Inside an electric cylinder of 80 mm bore, this part ties a ball nut to a hollow rod and guides both. From the nut's seat, the Ø40 nut body points forward and its Ø62 flange, 10 thick, lies behind, with six M6 screws on 51 mm. The flange has two flats, 48 mm apart; a grease nipple sits in the middle of one, 5 mm behind the seat. When the leg is drawn in for greasing, an M10 port in the barrel lies over the nipple. The rod ends in M48 x 1.5, with a 42 mm bore. Thrust is 9 kN both ways. At full extension the rod's bush is centred 60 mm ahead of the seat, and side load wants about 100 mm between guides. When the leg first touches its inner rubber end stop, a fixed Ø66 boss is 19 mm from the seat, from behind. A split guide ring 14.7 wide and two magnet halves, 74 x 78.6 x 25, ride along; the magnets open the limit switches outside the barrel. 240 a year.

The second guide must lie 40 mm behind the nut's seat, exactly where the boss comes in. A skirt solves both: 50 mm deep and bored to 68 mm, it passes over the boss and carries the guide ring's 15 mm groove near its end. That puts the guides 100 mm apart.

A push runs straight from rod to nut flange. A pull goes through the six M6 screws, 1.5 kN each. The rod bottoms on a step in the M48 socket, so its thread can be drawn up tight. A groove near the front holds the magnet halves. A 10 mm window in the skirt lies over the nipple, so the nut can be greased in place, and two 4 mm holes let air pass from one side to the other. The piston is turned from 6061 for low moving mass; the 79 mm body never touches the barrel, so it stays bare.

The part in OpenSCAD (millimetres):

```openscad
// Piston. z runs forward from the skirt's open end; the nut's seat lies at z = 50.

$fn = 96;

BOSS_D = 66;
NUT_D = 40;
NUT_FLANGE_T = 10;
NUT_PCD = 51;
NUT_ANGLES = [0, 45, 135, 180, 225, 315];
PISTON_D = 79;
PISTON_L = 79;
PISTON_RECESS = 50;
PISTON_SOCKET = 66;
PISTON_VENT_R = 30;
SKIRT_BORE = BOSS_D + 2;
// at the skirt's end, 100 behind the bush at full stroke, and wider than the barrel's grease port, which it passes
WEAR_D = 77;
WEAR_AT = 2.5;
WEAR_W = 15;
// long enough to hold a limit switch open until the rubber end stop is squeezed solid
MAGNET_ID = 74;
MAGNET_AT = 51;
MAGNET_T = 25;
MAGNET_PLAY = 0.1;
ROD_THREAD = 48;
THREAD_RELIEF = 3;
VENT_D = 4;
// in the piston's skirt, over the ball nut's nipple
WINDOW_D = 10;
WINDOW_AT = PISTON_RECESS - NUT_FLANGE_T / 2;
PITCH = 1;  // M6
TAP_DEPTH = 12;
LAND_C = 0.3;  // chamfer on the outer lands
BORE_C = 0.5;  // chamfer in the bores
eps = 0.01;

// An outer land from z0 to z1, both corners chamfered, as (radius, z).
function land(d, z0, z1, c = LAND_C) = [
    [d / 2 - c, z0], [d / 2, z0 + c],
    [d / 2, z1 - c], [d / 2 - c, z1]
];

// A plain groove or bore from z0 to z1, as (radius, z).
function plain(d, z0, z1) = [[d / 2, z0], [d / 2, z1]];

outside = concat(
    land(PISTON_D, 0, WEAR_AT),
    plain(WEAR_D, WEAR_AT, WEAR_AT + WEAR_W),
    land(PISTON_D, WEAR_AT + WEAR_W, MAGNET_AT),
    plain(MAGNET_ID - MAGNET_PLAY, MAGNET_AT, MAGNET_AT + MAGNET_T + MAGNET_PLAY),
    land(PISTON_D, MAGNET_AT + MAGNET_T + MAGNET_PLAY, PISTON_L)
);

// from the front end back to the skirt's open end
inside = concat(
    plain(ROD_THREAD, PISTON_L, PISTON_SOCKET + THREAD_RELIEF),
    plain(ROD_THREAD + 0.4, PISTON_SOCKET + THREAD_RELIEF, PISTON_SOCKET),
    [
        [NUT_D / 2 + BORE_C, PISTON_SOCKET],
        [NUT_D / 2, PISTON_SOCKET - BORE_C],
        [NUT_D / 2, PISTON_RECESS + BORE_C],
        [NUT_D / 2 + BORE_C, PISTON_RECESS],
        [SKIRT_BORE / 2, PISTON_RECESS],
        [SKIRT_BORE / 2, BORE_C],
        [SKIRT_BORE / 2 + BORE_C, 0]
    ]
);

// A hole up from z = 0.
module drilled(d, depth) {
    translate([0, 0, -eps])
        cylinder(d = d, h = depth + eps);
}

module tapped(d, depth) {
    drilled(d, depth);
    drilled(d - PITCH, depth + 2.5 * PITCH);
}

difference() {
    rotate_extrude($fn = 288)
        polygon(concat(outside, inside));

    // nut screws
    for (a = NUT_ANGLES)
        rotate([0, 0, a])
            translate([NUT_PCD / 2, 0, PISTON_RECESS])
                tapped(6, TAP_DEPTH);

    // vents
    for (a = [105, 285])
        rotate([0, 0, a])
            translate([PISTON_VENT_R, 0, 0])
                drilled(VENT_D, PISTON_L + eps);

    // window
    translate([0, 0, WINDOW_AT])
        rotate([0, 0, 90])
            rotate([0, 90, 0])
                rotate([0, 0, 180 / $fn])
                    cylinder(d = WINDOW_D, h = PISTON_D / 2 + eps);
}
```
